This part is the outer shell and one set of magnetic poles for one phase of a small stepper motor. We need 1,000,000 a year. The same part, turned over, must serve the second phase, 7.5° on.

Datum: motor axis, floor's outer face at z = 0, mouth toward +z, terminals toward −Y.

- A yoke disc, 33.46 mm across and 0.8 thick, closes the mouth tightly with its back at z = 8, flush with the rim. Its lug, 4 wide and centred at y = 6 on the −X side, ends at radius 17.5.
- The yoke's 12 teeth are centred at −101.25° and every 30° on. They taper from 2.4 to 1.2 mm, with tips at z = 1.5.
- An 18 mm magnet with 24 poles turns inside, from z = 2. A coil former of 20.6 mm bore surrounds the teeth.
- A terminal cover 11.6 wide passes through the wall from z = 2.8 up.
- A bearing plate lies on the floor, with 1.65 mm seats at radius 13.5, at −47° and 133°. They are 0.24 deep at least.
- The second phase's cup meets this one rim to rim at z = 8, and the seam between them is laser-welded.

The cup must carry flux from the floor round the wall to the yoke, so floor, wall and teeth are one piece of 0.8 mm galvanised steel, drawn and pierced on a transfer press. The lug sets the outside at 35 mm, which leaves a 33.4 bore and a 0.06 mm press fit on the yoke. A 0.3 mm chamfer leads it in.

Twelve teeth stand midway between the yoke's, at −86.25° and every 30° on. That is 3.75° off the terminal line, so a cup turned over lies 7.5° on. They taper from 2.4 to 1.2 mm against the yoke's taper, which keeps the gap between neighbours even at about 0.6 mm. Their bore of 18.5 mm leaves 0.25 mm round the magnet, and their backs clear the coil former.

The rim has an 11.8 x 5.3 mm notch for the cover, a 4.1 mm one for the lug, and a shallow slit. Two half-sheared pegs, 1.6 mm across and 0.2 high, locate the plate without extra parts.

CAD program (CadQuery, mm):

```python
"""Cup. Floor on z = 0. Its mouth is chamfered for the yoke, and its rim notched for the cover, the yoke's lug and the slit in the seam."""

import math
import cadquery as cq

SHEET = 0.8                     # cups, yokes and both plates
CORNER = 0.4                    # corners of punches
LEAD_IN = 0.3                   # chamfers where pieces enter each other
PEG_D = 1.6                     # half-sheared pegs of cups and yokes
PLATE_PEG_AT, PLATE_PEG_H = 13.5, 0.2   # two on a cup's floor centre and clock its plate
CAN_D = 35
CUP_H = 8
SHOULDER_R = 1.8
SLIT_W, SLIT_H = 4.8, 0.4       # slit in the seam
SLIT_ANGLE = 70                 # round from the terminals
LUG_W, LUG_Y = 4, 6             # a yoke's lug, which clocks it in its cup and is shut in by the other cup's rim, and its place behind the axis
LUG_NOTCH_W = LUG_W + 0.1
TERMINAL_ANGLE = -47            # direction of the first plate peg, from +X; the terminals lie toward -Y
CUP_BORE = CAN_D - 2 * SHEET
SLIT_Y = -CAN_D / 2 * math.cos(math.radians(SLIT_ANGLE))
TEETH = 12                      # 24 poles a phase
BORE_D = 18.5
TOOTH_ROOT, TOOTH_TIP = 2.4, 1.2
TOOTH_H = 6.5                   # from the outer face
TOOTH_BEND = 0.65               # inner radius
RELIEF_R = 11.4                 # floor of the gaps between the teeth
TOOTH_PITCH = 360 / TEETH
STEP = TOOTH_PITCH / 4
CUP_TOOTH = -90 + STEP / 2      # half a step off the terminals: turned over, a cup lies one step on
BEND_START = BORE_D / 2 + SHEET + TOOTH_BEND
COVER_W, COVER_H = 11.6, 10.4
COVER_PLAY = 0.1                # to the can, on every side
NOTCH_W, NOTCH_H = COVER_W + 2 * COVER_PLAY, COVER_H / 2 + COVER_PLAY   # all four walls of the cover stand in it
NOTCH_LEAD = 0.5                # flare of its corners at the rim


def plate_pegs(angle, z):
    """The two pegs of a cup's floor, or their seats in a plate."""
    return (
        cq.Workplane("XY", origin=(0, 0, z))
        .polarArray(PLATE_PEG_AT, angle, 360, 2)
        .circle(PEG_D / 2)
        .extrude(PLATE_PEG_H)
    )


def claw_tooth():
    """One tooth on +X, bent up from a plate that lies on z = 0."""
    knee = SHEET + TOOTH_BEND
    s = math.sqrt(0.5)
    bend = (
        cq.Workplane("XZ")
        .moveTo(BEND_START, 0)
        .threePointArc((BEND_START - knee * s, knee - knee * s), (BORE_D / 2, knee))
        .lineTo(BORE_D / 2 + SHEET, knee)
        .threePointArc((BEND_START - TOOTH_BEND * s, knee - TOOTH_BEND * s), (BEND_START, SHEET))
        .close()
        .extrude(TOOTH_ROOT / 2, both=True)
    )
    blade = (
        cq.Workplane("YZ")
        .workplane(offset=BORE_D / 2)
        .polyline([(-TOOTH_ROOT / 2, knee), (TOOTH_ROOT / 2, knee), (TOOTH_TIP / 2, TOOTH_H), (-TOOTH_TIP / 2, TOOTH_H)])
        .close()
        .extrude(SHEET)
    )
    return bend.union(blade)


def claw_window(first_tooth):
    """The opening that the teeth leave in a plate once they stand up."""
    roots = (
        cq.Workplane("XY")
        .polarArray(BEND_START + TOOTH_ROOT / 2, first_tooth, 360, TEETH)
        .rect(TOOTH_ROOT, TOOTH_ROOT)
        .extrude(SHEET)
    )
    return (
        cq.Workplane("XY")
        .circle(RELIEF_R)
        .extrude(SHEET)
        .cut(roots)
        .edges("|Z")
        .filter(lambda e: math.hypot(e.Center().x, e.Center().y) > RELIEF_R - 0.01)
        .fillet(CORNER)
    )


def rim_notch(middle, width, depth, lead):
    """The outline of a straight notch in a cup's rim, across and high, with a flared mouth."""
    past = 0.05
    half = [(width / 2, CUP_H - depth), (width / 2, CUP_H - lead), (width / 2 + lead + past, CUP_H + past)]
    return [(middle + across, z) for across, z in [*half, *[(-across, z) for across, z in half[::-1]]]]


COVER_NOTCH = rim_notch(0, NOTCH_W, NOTCH_H, NOTCH_LEAD)
LUG_NOTCH = rim_notch(LUG_Y, LUG_NOTCH_W, SHEET, LEAD_IN)

tooth, window = claw_tooth(), claw_window(CUP_TOOTH)
cup = (
    cq.Workplane("XY")
    .circle(CAN_D / 2)
    .extrude(CUP_H)
    .rotate((0, 0, 0), (0, 0, 1), -90)
    .faces("<Z")
    .edges()
    .fillet(SHOULDER_R)
    .faces(">Z")
    .shell(-SHEET)
    .faces(">Z")
    .edges(cq.selectors.RadiusNthSelector(0))
    .chamfer(LEAD_IN)
    .cut(window)
)
for i in range(TEETH):
    cup = cup.union(tooth.rotate((0, 0, 0), (0, 0, 1), CUP_TOOTH + i * TOOTH_PITCH))

cover_notch = cq.Workplane("XZ").workplane(offset=RELIEF_R).polyline(COVER_NOTCH).close().extrude(CAN_D / 2)
lug_notch = cq.Workplane("YZ").polyline(LUG_NOTCH).close().extrude(-CAN_D / 2)
slit = cq.Workplane("XY").box(6, SLIT_W, 2 * SLIT_H).translate((-CUP_BORE / 2, SLIT_Y, CUP_H))

result = (
    cup.cut(cover_notch)
    .cut(lug_notch)
    .cut(slit)
    .union(plate_pegs(TERMINAL_ANGLE, -PLATE_PEG_H))
    .cut(plate_pegs(TERMINAL_ANGLE, SHEET - PLATE_PEG_H))
)
```
